This is the frame of a small steering servo, 40.5 x 21 mm in outline, clamped between roof and tray by M2 screws at (±17.65, ±7.9). With z up from the servo's base, its sealed seams are at z 4.1 and 13.1. From below it takes a 17 mm motor at x −10.15 (13 mm across above z 11.5, top face z 12.8, pilot 5.48 mm) and a potentiometer at x 9.85 (face z 9.6, pilot 8.98 mm). Two M1.6 screws from above, at y ±5.1, hold the motor, and a 1.15 mm peg, 5.4 mm from its axis toward −x, clocks it. Two M1.6 screws from below, at y ±7.2, hold the potentiometer. The lead leaves at the +x end, y 0, in a rubber neck 5.8 mm wide under the lower seam. Above it holds the output's 5 x 11 x 3 bearing at x 9.85, z 10.55 (460 N), a 3.5 mm bush at x −1.15 (200 N), and a 1.5 mm pin on the motor's axis, from z 16.05. A 15.4 mm gear about x −1.15, z 13.7 to 14.4, meets the motor's pinion under a bell gear, 7.8 mm inside, that rides on that pin from z 17.9. A 2.5 mm pin, 6 mm from the output axis and bare from z 13.95 to 15.9, must stop at ±90 degrees against 490 N. 3,000 a year; mud and splashes.

Bearing, bush and pin seats must keep their centres under load, so the part is milled from 6061-T6 and anodised, with all the upper seats cut in one set-up.

A deck at z 13.6 separates motor and gears. It is 0.8 mm thick over the motor's face. The short pin has to stand above the motor's pinion, so a 7.2 mm tower carries it, 0.3 mm clear of the bell. A window 1.5 mm high lets the 15.4 mm gear in. The gear can't drop straight into place, so the tower has a flat 2.2 mm from its axis: the gear comes down beside it and slides about 1 mm under. The pilot's bore runs on to the window's top and leaves a 0.85 mm wall.

Two blocks stop the output pin. Their round seats take 490 N over about 1.6 x 1.6 mm, 190 MPa. A lip 0.8 mm high at each seam centres the covers and backs a cord seal.

CAD program (FreeCAD, mm):

```python
"""Middle case."""

import math
import FreeCAD as App
import Part
from FreeCAD import Vector

LENGTH = 40.5
WIDTH = 21
CORNER_R = 1.2
LOWER_SEAM, UPPER_SEAM, SEAM_BREAK = 4.1, 13.1, 0.15
SCREW_INSET = 2.6
SCREW_X, SCREW_Y = LENGTH / 2 - SCREW_INSET, WIDTH / 2 - SCREW_INSET
CORNERS = [(i * SCREW_X, j * SCREW_Y) for i in (1, -1) for j in (1, -1)]
LIP_INSET, LIP_H, LIP_PLAY = 1.1, 0.8, 0.025  # the lip bottoms in its socket, so the screws clamp solid metal
SEAL_STEP = 0.4
LEAD_IN = 0.2
SCREW_HOLE = 2.2
RIM_TOP, RIM_BOTTOM = UPPER_SEAM + LIP_H, LOWER_SEAM - LIP_H
MOTOR_PINION, WHEEL_1 = (0.3, 10), (0.3, 50)  # module, teeth
PINION_3, OUTPUT_WHEEL = (0.5, 10), (0.5, 34)
OUTPUT_X = LENGTH / 2 - 10.4
MIDDLE_X = OUTPUT_X - PINION_3[0] * (PINION_3[1] + OUTPUT_WHEEL[1]) / 2
MOTOR_X = MIDDLE_X - MOTOR_PINION[0] * (MOTOR_PINION[1] + WHEEL_1[1]) / 2
DECK, DECK_R = 13.6, 8.3  # sunk inside the upper lip
END_PLAY, GEAR_GAP = 0.05, 0.15
WHEEL_1_T = 0.7
WHEEL_2_T = 1.2
GEAR_1_Z = DECK + 2 * END_PLAY
WHEEL_2_Z = GEAR_1_Z + WHEEL_1_T + GEAR_GAP
GEAR_3_Z = WHEEL_2_Z + WHEEL_2_T + GEAR_GAP
GEAR_2_Z = 17.9
LONG_PIN, SHORT_PIN = (2, 11.8), (1.5, 7.8)  # diameter, length: DIN 5402 needle rollers, which are never over size in either
PIN_PRESS = 0.015
BUSH_D = 3.5
BUSH_L = 1.6
DECK_SOCKET = GEAR_1_Z - END_PLAY - BUSH_L
PIN_TOP = DECK_SOCKET + LONG_PIN[1]
SHORT_PIN_Z = PIN_TOP - SHORT_PIN[1]
LOWER_BEARING = (5, 11, 3)
LOWER_BEARING_Z = DECK - END_PLAY - LOWER_BEARING[2]
LIGHT_PRESS = 0.006
LOWER_SEAT_D = LOWER_BEARING[1] + LIGHT_PRESS
STOP_R = 6
STOP_PIN = (2.5, 5)
SPACER = (9, 10.9, 0.2)  # a shim under the lower bearing, picked from 0.1 to 0.3 so that END_PLAY is left
BEARING_SEAT_Z = LOWER_BEARING_Z - SPACER[2]
POCKET_R = 1.6
STOP_X, STOP_INNER_R, STOP_Y, STOP_TOP, STOP_EDGE_R = 5.7, 5.8, 5.4, GEAR_3_Z - GEAR_GAP, 0.5
BOSS_WALL = 1.1
TOWER_D, TOWER_FLAT, WINDOW_X, WINDOW_H = 7.2, 2.2, 1, 1.5
PINION_ROOM_TOP = DECK + WINDOW_H  # the bore for the motor's pilot runs on round the pinion, and ends level with the window
DECK_T, BAY_TOP, BAY_X, BAY_Y, BAY_END = 0.8, 12.6, -0.6, 8.9, 18.65
TRAY_WALL = 1.7
POST_WALL = 1.9
POT_SEAT = 9.6
POT_PILOT_D = 9
POT_SCREW_Y = 7.2
POT_THREAD_TOP = 12.45
POT_DRILL_TOP = 13
MOTOR_D, MOTOR_PLAY = 17, 0.1
MOTOR_TOP = DECK - DECK_T
MOTOR_FACE_D = 13
MOTOR_STEP = 1.3
PILOT_D = 5.5
MOTOR_SCREW_Y = 5.1
SMALL_SCREW = 1.6
SMALL_HOLE = 1.8
SMALL_CORE = 1.25
PEG_X = -5.4
PEG_DECK_HOLE = 1.4
MOTOR_ROOM_TOP = MOTOR_TOP - MOTOR_STEP + END_PLAY
NECK_W = 5.8


def bore(x, *steps, lead_in=LEAD_IN):
    """The cutters of a stepped hole: (diameter, z) of its mouth, then (diameter, z of its floor) for each step."""
    (mouth, z), way = steps[0], math.copysign(1, steps[1][1] - steps[0][1])
    base, axis = Vector(x, 0, z), Vector(0, 0, way)
    cutters = [Part.makeCylinder(d / 2, abs(floor - z), base, axis) for d, floor in steps[1:]]
    if lead_in:
        cutters.append(Part.makeCone(mouth / 2 + lead_in, mouth / 2, lead_in, base, axis))
    return cutters


def rounded_room(path, z, height):
    """The room a cutter of POCKET_R leaves, going counterclockwise round the path.

    The path has (corner, centre): centre is that of the hollow arc to the next corner, or None for a straight side.
    A point where the path runs on smoothly only divides the wall.
    """
    sides = []
    for i, (start, centre) in enumerate(path):
        end = path[(i + 1) % len(path)][0]
        if centre is None:
            way = (end - start).normalize()
            out_start = out_end = Vector(way.y, -way.x, 0)
        else:
            out_start, out_end = (centre - start).normalize(), (centre - end).normalize()
        sides.append((start, centre, out_start, out_end, start + out_start * POCKET_R, end + out_end * POCKET_R))
    edges = []
    for i, (corner, centre, out_start, out_end, a, b) in enumerate(sides):
        before = sides[i - 1]
        if (a - before[5]).Length > 1e-6:
            middle = corner + (before[3] + out_start).normalize() * POCKET_R
            edges.append(Part.Arc(before[5], middle, a).toShape())
        if centre is None:
            edges.append(Part.LineSegment(a, b).toShape())
        else:
            middle = centre - (out_start + out_end).normalize() * (a - centre).Length
            edges.append(Part.Arc(a, middle, b).toShape())
    room = Part.Face(Part.Wire(edges)).extrude(Vector(0, 0, height))
    return room.translated(Vector(0, 0, z))


def case_block(z, height, inset=0):
    block = Part.makeBox(LENGTH - 2 * inset, WIDTH - 2 * inset, height, Vector(inset - LENGTH / 2, inset - WIDTH / 2, z))
    uprights = [e for e in block.Edges if e.BoundBox.ZLength > 0.01]
    return block.makeFillet(SCREW_INSET - inset if inset else CORNER_R, uprights)


def gear_room(r, z, height):
    room = Part.makeBox(2 * OUTPUT_X, 2 * r, height, Vector(-OUTPUT_X, -r, z))
    ends = [Part.makeCylinder(r, height, Vector(x, 0, z)) for x in (-OUTPUT_X, OUTPUT_X)]
    return room.multiFuse(ends).removeSplitter()


def stop_blocks():
    height = STOP_TOP - DECK
    block = Part.makeBox(OUTPUT_X - STOP_X, BAY_Y - STOP_Y, height, Vector(STOP_X, STOP_Y, DECK))
    block = block.makeFillet(STOP_EDGE_R, [e for e in block.Edges if e.BoundBox.ZLength > 0.01])
    block = block.cut(Part.makeCylinder(STOP_INNER_R, height + 2, Vector(OUTPUT_X, 0, DECK - 1)))
    block = block.cut(Part.makeCylinder(STOP_PIN[0] / 2, height + 2, Vector(OUTPUT_X, STOP_R, DECK - 1)))
    return [block, block.mirror(Vector(0, 0, 0), Vector(0, 1, 0))]


def tower():
    height = tower_top - DECK
    part = Part.makeCylinder(TOWER_D / 2, height, Vector(MOTOR_X, 0, DECK))
    part = part.cut(Part.makeBox(TOWER_D, 2 * TOWER_D, height + 2, Vector(MOTOR_X + TOWER_FLAT, -TOWER_D, DECK - 1)))
    part = part.makeChamfer(LEAD_IN, [e for e in part.Edges if e.CenterOfMass.z > tower_top - 0.01])
    return part.cut(Part.makeBox(TOWER_D, TOWER_D, WINDOW_H, Vector(MOTOR_X + WINDOW_X, -TOWER_D / 2, DECK)))


def sensor_bay():
    """The room beside the motor; its ceiling has two pockets between the bosses of the bush, the bearing and the potentiometer's screws."""
    motor, output = Vector(MOTOR_X, 0, 0), Vector(OUTPUT_X, 0, 0)
    motor_r = BAY_X - MOTOR_X + POCKET_R
    output_r = LOWER_BEARING[1] / 2 + BOSS_WALL + POCKET_R
    side, end = BAY_Y - POCKET_R, BAY_END - POCKET_R
    post = SCREW_X + SCREW_Y - (POST_WALL + POCKET_R) * math.sqrt(2)  # x + y along the slant past a screw post
    inner = (BUSH_D + BOSS_WALL) / 2 + POCKET_R

    def by_motor(y):
        return Vector(MOTOR_X + math.sqrt(motor_r**2 - y**2), y, 0)

    def by_output(y):
        return Vector(OUTPUT_X - math.sqrt(output_r**2 - y**2), y, 0)

    # the walls are divided where those of the pockets end
    bay = rounded_room([
        (by_motor(side), motor),
        (by_motor(inner), motor),
        (by_motor(-inner), motor),
        (by_motor(-side), None),
        (by_output(-side), None),
        (Vector(post - side, -side, 0), None),
        (Vector(end, end - post, 0), None),
        (Vector(end, post - end, 0), None),
        (Vector(post - side, side, 0), None),
        (by_output(side), None),
    ], RIM_BOTTOM, POT_SEAT - RIM_BOTTOM)
    pockets = [
        rounded_room([
            (by_motor(inner), None),
            (by_output(inner), output),
            (by_output(side), None),
            (by_motor(side), motor),
        ], POT_SEAT, BAY_TOP - POT_SEAT),
        rounded_room([
            (by_motor(-side), None),
            (by_output(-side), output),
            (by_output(-inner), None),
            (by_motor(-inner), motor),
        ], POT_SEAT, BAY_TOP - POT_SEAT),
    ]
    return bay.multiFuse(pockets).removeSplitter()


def lip(z, way):
    part = case_block(min(z, z + way * LIP_H), LIP_H, LIP_INSET + LIP_PLAY)
    rim = [e for e in part.Edges if abs(e.CenterOfMass.z - (z + way * LIP_H)) < 0.01]
    return part.makeChamfer(LEAD_IN, rim)


def hole(d, x, y):
    return Part.makeCylinder(d / 2, tower_top - RIM_BOTTOM + 2, Vector(x, y, RIM_BOTTOM - 1))


lips, tower_top, pin_seat = [lip(UPPER_SEAM, 1), lip(LOWER_SEAM, -1)], GEAR_2_Z - END_PLAY, SHORT_PIN[0] - PIN_PRESS

part = case_block(LOWER_SEAM, UPPER_SEAM - LOWER_SEAM)
part = part.makeChamfer(SEAM_BREAK, [e for e in part.Edges if e.BoundBox.ZLength < 0.01])
part = part.multiFuse(lips).removeSplitter()
part = part.cut(gear_room(DECK_R, DECK, RIM_TOP - DECK))
# the tower carries gear 2 over the motor pinion; gear 1 reaches in through its window
part = part.multiFuse([tower()] + stop_blocks()).removeSplitter()

# over the lead, the lower lip keeps only the height that backs the seal
cutters = [Part.makeBox(4 * TRAY_WALL, NECK_W, LIP_H, Vector(LENGTH / 2 - 2 * TRAY_WALL, -NECK_W / 2, LOWER_SEAM - SEAL_STEP - LIP_H))]
cutters.append(sensor_bay())
cutters += bore(MOTOR_X, (MOTOR_D + MOTOR_PLAY, RIM_BOTTOM), (MOTOR_D + MOTOR_PLAY, MOTOR_ROOM_TOP), (MOTOR_FACE_D + 2 * MOTOR_PLAY, MOTOR_TOP),
                (PILOT_D, PINION_ROOM_TOP), lead_in=0)
cutters += bore(MOTOR_X, (pin_seat, tower_top), (pin_seat, SHORT_PIN_Z))
cutters += bore(MIDDLE_X, (BUSH_D, DECK), (BUSH_D, DECK_SOCKET))
cutters += bore(OUTPUT_X, (LOWER_SEAT_D, DECK), (LOWER_SEAT_D, BEARING_SEAT_Z), (POT_PILOT_D, POT_SEAT))
cutters += [hole(SCREW_HOLE, x, y) for x, y in CORNERS]
cutters += [hole(SMALL_HOLE, MOTOR_X, y) for y in (-MOTOR_SCREW_Y, MOTOR_SCREW_Y)]
cutters.append(hole(PEG_DECK_HOLE, MOTOR_X + PEG_X, 0))
for y in (-POT_SCREW_Y, POT_SCREW_Y):
    cutters.append(Part.makeCylinder(SMALL_SCREW / 2, POT_THREAD_TOP - POT_SEAT, Vector(OUTPUT_X, y, POT_SEAT)))
    cutters.append(Part.makeCylinder(SMALL_CORE / 2, POT_DRILL_TOP - POT_SEAT, Vector(OUTPUT_X, y, POT_SEAT)))
for cutter in cutters:
    part = part.cut(cutter)

result = part.removeSplitter()
Part.show(result)
```
